A safety scanner of about 0.9 kg with its housing stands off the corner of a field robot, and this arm holds it steady through jolts of 3.6 g. From the wheel's steering axis at the underside of a floor plate, the plate has M6 threads at (0, −84) and (95, −84) and reaches Y −100; the scanner, centred at (225, −115) and turned −45°, has a ledge 8 mm below the datum with M5 threads at (145, −70) and (180, −35). A bearing housing of 52 mm radius hangs round the axis, a leg sweeps past 36 mm below the datum, rain and mud reach everything, and 80 arms are needed a year.

The ledge lies exactly one plate thickness under the floor, so a flat 8 mm plate joins the two with no bend to upset the scanner's aim. Its inner edge runs at Y −70, 18 mm clear of the bearing housing. It then widens toward the scanner and ends square to the ledge, across both screws.

In a jolt the scanner weighs 32 N, about 134 mm from the nearer floor screw. That is 4.3 N·m on some 26 mm of width beside the hole, or 15 MPa. 5052-H32 carries it easily; the thickness serves stiffness.

The outline is laser cut with 4 mm corner radii. Two 6.6 mm and two 5.5 mm holes are drilled, and the arm is anodised.

The part in CadQuery (millimetres):

```python
"""Scanner arm. Z = 0 is its underside, which lies on the ledge, 8 mm below the underside of the floor plate."""

import cadquery as cq

SCANNER = (225, -115)
SCANNER_TURN = -45
SCANNER_ARM, SCANNER_ARM_SCREWS, SCANNER_LEDGE = 8, ((0, -84), (95, -84)), ((-88, -25), (-88, 25))
CLEAR = {3: 3.4, 4: 4.5, 5: 5.5, 6: 6.6, 8: 9, 10: 11}


def at_scanner(x, y):
    place = cq.Location((*SCANNER, 0), (0, 0, 1), SCANNER_TURN) * cq.Location((x, y, 0))
    return place.toTuple()[0][:2]


def make_scanner_arm():
    return (
        cq.Workplane("XY")
        .polyline([(-16, -70), (-16, -98), (120, -98), at_scanner(-77, -46), at_scanner(-77, 46), at_scanner(-99, 46), (118, -58), (80, -70)])
        .close()
        .extrude(SCANNER_ARM)
        .edges("|Z")
        .fillet(4)
        .faces(">Z")
        .workplane(origin=(0, 0, 0))
        .pushPoints(SCANNER_ARM_SCREWS)
        .hole(CLEAR[6])
        .faces(">Z")
        .workplane(origin=(0, 0, 0))
        .pushPoints([at_scanner(*p) for p in SCANNER_LEDGE])
        .hole(CLEAR[5])
    )


result = make_scanner_arm()
```
